Twelve screws sit round each end of a robot's upper arm, flush in a collar 112 mm in diameter. We want them hidden and kept clean, yet a fitter must get at them without tools. Two ends per robot, so 400 a year.

Measured along the arm from the joint's face: the collar runs from -4.2 to +8, with the screws at +2.5. Behind -4.2 the joint's housing is 114 mm across. On the other side the arm narrows from 96 mm at +9 to 90 mm at +12 and goes on as a 90 mm tube. The surface should run from housing to tube without a gap, and with no step over 3 mm that holds dirt. It is wiped with disinfectant, and nothing may be glued.

A closed elastic ring needs no fastener: it is stretched over, holds itself, and rolls back to bare the screws. Silicone stands disinfectant and keeps its stretch. The shape steps from collar to tube, so the ring is moulded; a length cut from plain tube would leave the gap at the tube open.

Both places where it grips are made 2 % small: 109.8 mm for the 112 mm collar and 88.2 mm for the 90 mm tube. That is enough to hold and still easy to pull off.

Outside it is 116 mm as moulded and about 118 once stretched, so it stands 2 mm proud of the housing, with a rounded edge. From +11 it slopes in, with a 5 mm radius at the shoulder, and ends at +16 in a lip 2.5 mm long that closes on the tube. The inside steps over the collar's end, so the slope isn't pushed out of shape.

CAD program (build123d, mm):

```python
"""Arm band."""

import math
from collections import namedtuple
from functools import cache
from build123d import *

SQUEEZE = 0.98  # the bore of a felt, foam or rubber piece, of its seat
Screws = namedtuple("Screws", "circle count first size length")  # a circle of screws: its diameter, the angle of the first
Ring = namedtuple("Ring", "bore d z0 z1")
JOINT_SIZES = dict(
    name=("Large", "Small"),
    barrel_d=(116, 80), port_d=(114, 78), port_x=(64, 42), port_z=(71, 60), blend=(4, 2.5),
    rim_z=(138, 111.5), band=(Ring(112, 116, -4.2, 8.5), Ring(76, 80, -1.9, 6.5)),
    cap=(Ring(100.6, 112, 131, 139), Ring(68.6, 76, 105.5, 112)), badge_d=(94, 63), mark=((20, 11.5), (180, 16)),  # the zero mark's angle and z
    # All further sizes are inside the joint or under its band
    collar=(Ring(96, 112, -3, 8), Ring(65, 76, -3, 6)), collar_screws=(Screws(112, 12, 15, 5, 16), Screws(76, 8, 22.5, 3, 12)),
    dowel=((4, 10), (3, 8)), dowel_r=(43, 27), face_bore=(76, 46),
    bore_d=(104, 72), web_d=(67, 46), cap_seat_z=(136.2, 109.4), cord=(1.5, 1),
    window=((50, 32, 9, 9), (24, 22, 5, 5.5)),  # the port's cable window: wide, high, off centre, corner
    mouth_seal=((66.5, 3.5), (44, 2.5)), seal_groove=(Ring(66.5, 75.5, 6, 8.5), Ring(44, 50, 4.9, 6.5)),
    bearing=(Ring(35, 95, 9, 24), Ring(20, 70, 7, 19)), race_d=(65, 42),
    outer_screws=(Screws(83, 8, 0, 4, 20), Screws(57, 6, 30, 3, 14)),
    hub=(Ring(22, 56, 10, 30), Ring(14, 37, 8, 23.5)), hub_screws=(Screws(45, 8, 0, 4, 25), Screws(28, 6, 15, 3, 20)),
    # Heavy coiled spring pins (ISO 8748) in drilled holes, pressed in once the parts sit on their pilots: these alone centre, and the pins give for what the holes stray. One shears at 6.75 or 3.8 kN
    hub_pins=(Screws(45, 4, 22.5, 4, 28), Screws(28, 3, 45, 3, 20)),  # 607 and 160 N m, beside the screws' friction
    gear_size=(25, 17), boss=(Ring(20, 40, 30, 35), Ring(12, 27, 23.5, 27.5)), cup_d=(62.5, 44),
    cup_screws=(Screws(30, 8, 22.5, 5, 10), Screws(19, 6, 30, 4, 8)),
    cup_pins=(Screws(30, 4, 0, 4, 10), Screws(19, 3, 0, 3, 8)),  # 405 and 108 N m
    spline_pins=(Screws(75, 4, 0, 4, 18), Screws(54, 3, 30, 3, 12)),  # 1010 and 308 N m; at the peak torque they press on the casting with 42 and 37 N/mm2
    spline=(Ring(63, 85, 52, 62), Ring(44.4, 60, 43.5, 50)), spline_screws=(Screws(75, 8, 22.5, 4, 18), Screws(54, 6, 0, 3, 12)),
    wave=(Ring(22, 61, 53, 62), Ring(15, 42.6, 44, 50)), tube_seal=(Ring(18, 24, 50, 53), Ring(11, 17, 41, 44)),
    carrier=(Ring(46, 100, 54, 99), Ring(32, 71, 45.5, 76)), flat_x=(46, 31.5),  # bore: the bearing boss
    carrier_screws=(Screws(93, 6, 30, 3, 55), Screws(65, 4, 45, 2.5, 40)),
    shaft_seal=(Ring(25, 32, 63, 67), Ring(17, 23, 51, 54)), ball_name=("6805", "6803"),
    front_ball=(Ring(25, 37, 69, 76), Ring(17, 26, 56, 61)), rear_ball=(Ring(25, 37, 96, 103), Ring(17, 26, 74, 79)), ball_race_d=(29, 20),
    stator=(Ring(53, 85, 74.5, 93.5), Ring(38, 60, 60.5, 69.5)), winding=(Ring(56, 80, 70, 97), Ring(40, 56, 56, 73.5)),
    rotor=(Ring(42, 52, 75, 93), Ring(26, 37, 61.5, 69.5)), shaft_bore=(19, 12),
    brake=(Ring(34, 72, 103, 115), Ring(24, 48, 79, 89)), brake_disc_d=(57, 36), tail_d=(24, 16),
    brake_screws=(Screws(64, 3, 0, 3, 16), Screws(42, 3, 0, 2.5, 14)), reader_screws=(Screws(64, 3, 60, 3, 8), Screws(42, 3, 60, 2.5, 8)),
    brake_pins=(Screws(64, 2, 30, 3, 20), Screws(42, 2, 30, 2.5, 16)),  # dowels in the bearing plate, for brake and encoder reader
    motor_ring_d=(42, 29), output_ring_d=(36, 26), tube=(Ring(15, 18, 14, 125), Ring(8, 11, 11, 98)),
    guide=(Ring(17, 23, 118.5, 122.5), Ring(10, 15, 92.5, 95.5)), guide_name=("6703", "6700"),  # the cable tube's bearing
    posts=(Screws(79, 3, 90, 3, 5), Screws(55, 3, 90, 2.5, 4)), lower_post=(23, 21), upper_post=(8, 7), cap_screw=(8, 6),
    board_d=(98, 68), board_hole=(16, 11), board_flats=((42, 42, 44), (27, 28, 30)),  # the flats toward +x, -x and -y
    bus_posts=(((27, 9), (27, -9)), ((17, 18), (17, 7.5))), can_sockets=(((-15, 0), (36.5, 0)), ((-11.5, 0), (22, -2))),
    motor_posts=((18, -38), (10.3, -24.4)), lead_r=(38.5, 26), lead_angle=(12, 18),  # posts: pitch, y
    bus_d=(2.8, 2.2), lead_d=(2.2, 1.7),  # FEP cores of 2.5 and 1.5 mm2 in the bus, 1.5 and 0.75 to the motor
    rated=(140, 24), peak=(200, 50),  # motor x 100 x 0.75 gives 142 and 210, and 30 and 52; the large reducer bears 140 on average and 204 at peak
)
JointSize = namedtuple("JointSize", JOINT_SIZES)
LARGE, SMALL = (JointSize(*column) for column in zip(*JOINT_SIZES.values()))
UPPER_D = 90
ARM_BAND = LARGE.band._replace(z1=16)


class Radius(float):
    """Marks a corner of an outline as rounded; a plain number chamfers it."""


def drilled(holes):
    """The drill that starts these holes, and how deep it goes at full size."""
    d = round((holes.d - holes.pitch - 0.2 * holes.reamed) * 20) / 20
    return d, holes.depth + holes.blind * (1.7 * holes.pitch + 0.6 * holes.reamed)


def drill(*sets):
    """Cuts sets of holes from the part being built; blind ones end in the drill's point."""
    for holes in sets:
        d, depth = drilled(holes)
        r, mouth = holes.d / 2, [(holes.d / 2, -1)]
        if holes.sink:
            wide, deep = holes.sink[0] / 2, holes.sink[1]
            mouth = [(wide, -1), (wide, deep), (r, deep or wide - r)]
        end = [(d / 2, holes.depth), (d / 2, depth), (0, depth + 0.3 * d)] if holes.blind else [(0, holes.depth)]
        line = list(dict.fromkeys([(0, -1), *mouth, (r, holes.depth), *end]))
        cutter = Solid.revolve(Face(Wire.make_polygon([(x, 0, z) for x, z in line])), 360, Axis.Z)
        add([cutter.moved(Plane(at, z_dir=holes.along).location) for at in holes.at], mode=Mode.SUBTRACT)


def corners(outline):
    """An outline of (diameter, z, corner) as points (r, z, middle of the arc that ends here, or None)."""
    points, out = [Vector(p[0] / 2, p[1]) for p in outline], []
    for k, (p, given) in enumerate(zip(points, outline)):
        if len(given) < 3:
            out.append((p.X, p.Y, None))
            continue
        back, on = (points[k - 1] - p).normalized(), (points[(k + 1) % len(points)] - p).normalized()
        half, size = math.acos(back.dot(on)) / 2, given[2]
        rounded = isinstance(size, Radius)
        leg = size / math.tan(half) if rounded else size
        a, b, mid = p + back * leg, p + on * leg, p + (back + on).normalized() * (size / math.sin(half) - size)
        out += [(a.X, a.Y, None), (b.X, b.Y, (mid.X, mid.Y) if rounded else None)]
    return out


def section(outline):
    """The half section of a round piece, to be revolved about z."""
    points = corners(outline)
    edges = [Edge.make_three_point_arc((a[0], 0, a[1]), (b[2][0], 0, b[2][1]), (b[0], 0, b[1])) if b[2] else Edge.make_line((a[0], 0, a[1]), (b[0], 0, b[1]))
             for a, b in zip(points, points[1:] + points[:1]) if math.dist(a[:2], b[:2]) > 1e-6]
    return Face(Wire(edges))


def round_piece(outline, *holes):
    with BuildPart() as piece:
        revolve(section(outline), Axis.Z)
        drill(*holes)
    return piece.part


def arm_band_outline():
    """It is stretched over collar and tube, and rolls back to bare the screws."""
    b, (seat, lip) = ARM_BAND, (round(SQUEEZE * d, 1) for d in (ARM_BAND.bore, UPPER_D))
    return [(seat, b.z0), (b.d, b.z0, Radius(1)), (b.d, b.z1 - 5, Radius(5)), (UPPER_D + 4, b.z1), (lip, b.z1), (lip, b.z1 - 2.5), (UPPER_D + 3, b.z1 - 2.5), (seat, b.z1 - 7, Radius(1.5))]


@cache
def make_arm_band():
    return round_piece(arm_band_outline())


result = make_arm_band()
```
